In a robotic hand, a small linear servo pulls one cord with the end of its rod. A second cord has to be pulled when the rod runs out. This part links that second cord to the rod.

- The rod is 5 mm across, with an M3 thread in its flat end.
- A screwed eye, 5 mm across, closes down on the rod's end. Its M3 thread begins 1.1 mm below its head, and all of that thread should stay engaged.
- The second cord, 0.6 mm thick with a stopper knot, runs parallel to the rod, 6 mm from its axis, back toward the servo's foot.
- The servo pushes with up to 50 N.
- Indoor use; 50 a year.

The cord hangs 6 mm off the rod's axis, so the part is a small cantilever clamped under the eye. I cut it flat from 0.91 mm spring-hard 301 stainless. That is thinner than the 1.1 mm of plain shank below the eye's head, so no thread is lost.

A 3.2 mm hole passes the M3 shank, in a round end 6 mm across that covers the rod's face. The arm is 4.4 mm wide and has a 1 mm hole for the cord, small enough to stop the knot.

Bending is worst at the rod's edge, 2.5 mm from the axis: 50 N × 3.5 mm = 175 N·mm. Over a section modulus of 4.4 × 0.91² / 6 = 0.61 mm³ this gives about 290 MPa, which spring-hard 301 bears without yielding. The blank needs no bend, but it does need a second operation. Left as cut, the cord hole would have sharp edges, which would fray the loaded cord at its knot. So both edges are rounded to a radius of 0.2 mm, and polished before the cord is threaded. Between them the hole stays 1 mm wide for 0.5 mm of its depth, and still stops the knot.

The model, in build123d:

```python
"""Spread tab."""

from build123d import *

Z = Vector(0, 0, 1)
CUT = Mode.SUBTRACT
TAB_REACH = 3.6
SPREAD_TAB_REACH = 6
LINK_T = 0.91
KNOT_HOLE = 1
KNOT_HOLE_EDGE = 0.2  # radius of both its edges, polished, so that they don't fray the cord


def toward(point, way):
    """A place at point whose z axis runs along way."""
    return Plane(origin=point, z_dir=way).location


def outline(corners):
    """A sketch from corners (u, v) or (u, v, radius)."""
    with BuildSketch() as sketch:
        with BuildLine():
            Polyline(*[c[:2] for c in corners], close=True)
        make_face()
        for u, v, radius in (c for c in corners if len(c) > 2):
            fillet(sketch.vertices().sort_by_distance((u, v, 0))[0], radius)
    return sketch.sketch


def prism(shape, axis, start, end, mode=Mode.ADD):
    """Extrudes an outline in (y, z), (x, z) or (x, y) along the third axis."""
    plane = {"x": Plane.YZ.offset(start), "y": Plane.XZ.offset(-end), "z": Plane.XY.offset(start)}[axis]
    extrude(plane * (outline(shape) if isinstance(shape, list) else shape), amount=end - start, dir=plane.z_dir, mode=mode)


def slot(a, b, width):
    with BuildSketch() as sketch:
        SlotCenterPoint(((a[0] + b[0]) / 2, (a[1] + b[1]) / 2), b, width)
    return sketch.sketch


def boss(d, start, way, length, mode=Mode.ADD):
    with Locations(toward(start, way)):
        Cylinder(d / 2, length, align=(Align.CENTER, Align.CENTER, Align.MIN), mode=mode)


def bore(d, start, way, length):
    boss(d, start, way, length, CUT)


def tab_holes(reach):
    return [((0, 0), 3.2), ((0, -reach), KNOT_HOLE)]


def tab_outline(reach):
    with BuildSketch() as sketch:
        Circle(3)
        add(slot((0, 0), (0, -reach), 3.4 if reach == TAB_REACH else 4.4))
    return sketch.sketch


reach = SPREAD_TAB_REACH

with BuildPart() as part:
    prism(tab_outline(reach), "z", 0, LINK_T)
    for p, d in tab_holes(reach):
        bore(d, (*p, 0), Z, LINK_T)
    fillet(part.edges().filter_by(GeomType.CIRCLE).sort_by(SortBy.RADIUS)[:2], KNOT_HOLE_EDGE)  # the cord hole's are the two smallest

result = part.part
```
